A bumper that keeps the front of a pool cleaner from hooking on ladders and steps. Datum: the mouth of its lower socket; u runs up along the drive tubes, v away from them.

- Lower socket: a slot 6.7 × 14.8 mm and 14.5 deep, opening toward +u, with a catch edge 10 mm in.
- Upper socket: at u 417, v -3, opening toward the lower one. It narrows from 5.7 to 4.2 mm between two spring fingers that end 17 mm deep, in a blind pocket 23 mm deep.
- A rigid ring reaches out to v 81 at u 104 to 112; the bumper must pass outside it.
- Three rolling beads ride on the bumper, each 26 mm outside, 22 mm inside and with a 10.5 mm bore. Each must stay in its place and turn freely.
- 15 N backward where it stands farthest from the tubes.
- The owner fits and removes it by hand.
- Sun and chlorine; 50,000 a year.

A bow that is bent on every ladder has to give and come back, so it is HDPE, moulded in its curved shape and free of stress when fitted. It is 10 mm across to suit the beads' bore. A groove along each side leaves a 3 mm web, because a solid 10 mm bar would cool slowly and sink.

The bow swings out to v 115, well outside the ring, and runs parallel to the tubes there. Each bead sits on a straight stretch, over two 13.5 mm collars. The bead's hollow closes over them, so it turns but can't wander.

Both ends snap in. The lower one is a split tab with two 0.8 mm barbs, the upper a round tip with a 0.7 mm barb. The barbs' backs slope at 45°, so a firm pull frees them, at an estimated 50 N. The mould parts along the bow's middle plane, and the side grooves draw with it.

CAD program (build123d, mm):

```python
"""Bumper strap, drawn in its place on the cleaner: x forward, z up from the floor.

The tubes lean 45 degrees; s runs up along them and t across them, with s = u + 61 and t = -47 - v.
The lower socket's mouth, the brief's datum, lies at x 76.4, z 46.9.
"""

from math import cos, radians, sin, tan
from build123d import *

lean, axis_height = 45, 37
least_draft = 0.6
strap_socket_s, strap_socket_t, tab_length, tab_thickness, tab_width = 61, -47, 14, 6, 14
head_s = 478
clip_t = -44
clip_length = 17
tip_d = 4
tip_barb = 0.7
barb_back = 45
strap_d = 10
strap_corners = ((98, 68.5, 30), (174, 33, 40), (237, 45, 40), (308, 116, 170), (345, 232, 500))
bead_places = ((149, 44), (211, 40), (268, 76))
bead_collar_d = 13.5
bead_collar_at = 8.3


def xz(s, t=0):
    a = radians(lean)
    return s * cos(a) - t * sin(a), axis_height + s * sin(a) + t * cos(a)


def point(s, t=0, y=0):
    x, z = xz(s, t)
    return Vector(x, y, z)


up_tubes = point(1) - point(0)
side_view = Plane(point(0), x_dir=up_tubes, z_dir=(0, -1, 0))


def across(s, t=0):
    """The plane square to the tubes; its x points down and forward."""
    return Plane(point(s, t), x_dir=point(0, -1) - point(0), z_dir=up_tubes)


def outline(points, plane=Plane.XZ):
    turn = sum(a[0] * b[1] - a[1] * b[0] for a, b in zip(points, [*points[1:], points[0]]))
    with BuildSketch(plane) as drawn:
        Polygon(*(points if turn > 0 else points[::-1]), align=None)
    return drawn.sketch


def mirrored(half):
    return [*half, *((x, -y) for x, y in reversed(half) if y)]


def strap_path():
    corners = [*strap_corners, (*xz(head_s - 12, clip_t), 18)]
    points = [Vector(x, 0, z) for x, z in (xz(strap_socket_s + 0.3, strap_socket_t), *(c[:2] for c in corners), xz(head_s - 0.3, clip_t))]
    points[1] = points[0] + up_tubes * (points[1] - points[0]).length
    edges, start = [], points[0]
    for before, corner, after, (_, _, r) in zip(points, points[1:], points[2:], corners):
        way_in, way_out = (corner - before).normalized(), (after - corner).normalized()
        cut = r * tan(radians(way_in.get_angle(way_out)) / 2)
        edges += [Edge.make_line(start, corner - way_in * cut), Edge.make_tangent_arc(corner - way_in * cut, way_in, corner + way_out * cut)]
        start = corner + way_out * cut
    return Wire([*edges, Edge.make_line(start, points[-1])])


def bead_planes():
    """Each bead's place, with x along a straight stretch of the strap."""
    planes = []
    for x, z in bead_places:
        line = min(strap_path().edges().filter_by(GeomType.LINE), key=lambda e: e.distance_to((x, 0, z)))
        planes.append(Plane(line @ 0 + line % 0 * (Vector(x, 0, z) - line @ 0).dot(line % 0), x_dir=line % 0, z_dir=(0, -1, 0)))
    return planes


path, tab_end = strap_path(), strap_socket_s - tab_length
with BuildPart() as strap:
    with BuildSketch(across(strap_socket_s + 0.3, strap_socket_t)):
        Circle(strap_d / 2)
        for way in (1, -1):
            Polygon((-1.2, way * 1.5), (1.2, way * 1.5), (1.8, way * 6), (-1.8, way * 6), align=None, mode=Mode.SUBTRACT)
    sweep(path=path)
    # Collars that keep each bead in its place
    for plane in bead_planes():
        for way in (1, -1):
            collar = [(way * x, y) for x, y in ((bead_collar_at - 2.4, 0), (bead_collar_at + 0.3, 0), (bead_collar_at, bead_collar_d / 2), (bead_collar_at - 2, bead_collar_d / 2))]
            revolve(outline(collar, plane), Axis(plane.origin, plane.x_dir))
    # Split tab with two barbs, whose backs slope so that a firm pull frees it
    half = tab_thickness / 2
    prong = [(strap_socket_s + 3, strap_d / 2 + 0.4), (strap_socket_s + 0.3, strap_d / 2 + 0.4), (strap_socket_s + 0.3, half), (tab_end + 4.4, half), (tab_end + 4.4 - 0.8 / tan(radians(barb_back)), half + 0.8),
             (tab_end + 2.8, half + 0.8), (tab_end, half - 0.4), (tab_end, 1.1), (strap_socket_s - 0.5, 0.9)]
    extrude(outline([(s, strap_socket_t + t) for s, t in mirrored(prong)], side_view), tab_width / 2, both=True, taper=least_draft)
    # Barbed tip; its back slopes likewise, and lets go at about 50 N
    r, crest = tip_d / 2, clip_length + tip_barb / tan(radians(barb_back))
    revolve(outline([(0, -2.3), (strap_d / 2 + 0.2, -2), (strap_d / 2 + 0.2, -0.3), (r + tip_barb + 0.05, -0.1), (r, clip_length / 2), (r, clip_length), (r + tip_barb, crest),
                     (r + tip_barb, crest + 0.6), (r - 0.6, crest + 4), (0, crest + 4)],
                    Plane(across(head_s, clip_t).location * Plane.XZ.location)), Axis(point(head_s, clip_t), up_tubes))

result = strap.part
```
